Please design the pin that a small cord pulley turns on. The pulley sits in a fork bent from 2 mm sheet, with 12 mm between the cheeks and 16 mm over them. Two bends can add a few tenths to that. Both cheeks have a reamed 4 mm hole, and the spacers that carry the pulley's bearings have a 4 mm bore.

A 3 mm cord turns through about 97 degrees on the pulley and pulls with up to 135 N, which puts some 200 N on the pin. The pin itself needn't turn. It must go in and come out by hand, from one side, whenever a cord or bearing is changed. Indoor use, three a year.

The pin spans 14 mm between the middles of the cheeks. Taken as a point load, 200 N gives 200 x 14 / 4 = 700 N mm, or about 113 MPa in a 4 mm pin. Free-cutting 303 stainless carries that without hardening or coating, and the whole pin is turned in one chucking.

The shank is 3.98 mm, a slip fit in cheeks and spacers, so no press is needed near the bearings. A head 7 mm across and 1.5 mm thick stops it on one side. On the other a standard 3.2 mm E-clip sits in a groove 0.65 mm wide.

The groove starts 16.4 mm from the head. That is 0.4 mm more than the fork's nominal width, so the clip still goes on when the bends come out wide. The groove lies outside the cheeks, clear of the bending load. A chamfered end finds the holes.

The part in CadQuery (millimetres):

```python
"""Guide pin."""

import cadquery as cq

LEAD_IN = 0.3
SLIP = 0.02
AXLE_HOLE = 4
PIN_D, PIN_HEAD, PIN_TAIL = AXLE_HOLE - SLIP, (7, 1.5), 1.3
CLIP_GROOVE = 3.2
CLIP_T = 0.6
CLIP_GROOVE_W = CLIP_T + 0.05
GUIDE_T = 2
GUIDE_GAP = 12
GUIDE_W = GUIDE_GAP + 2 * GUIDE_T
GUIDE_GRIP = GUIDE_W + 0.4  # room for the scatter of two bends

grip = GUIDE_GRIP

head_d, head_h = PIN_HEAD
groove_end = grip + CLIP_GROOVE_W

result = (
    cq.Workplane("XY")
    .workplane(offset=-head_h)
    .circle(head_d / 2)
    .extrude(head_h)
    .union(cq.Workplane("XY").circle(PIN_D / 2).extrude(grip))
    .union(cq.Workplane("XY").workplane(offset=grip).circle(CLIP_GROOVE / 2).extrude(CLIP_GROOVE_W))
    .union(cq.Workplane("XY").workplane(offset=groove_end).circle(PIN_D / 2).extrude(PIN_TAIL))
    .faces(">Z")
    .edges()
    .chamfer(LEAD_IN)
)
```
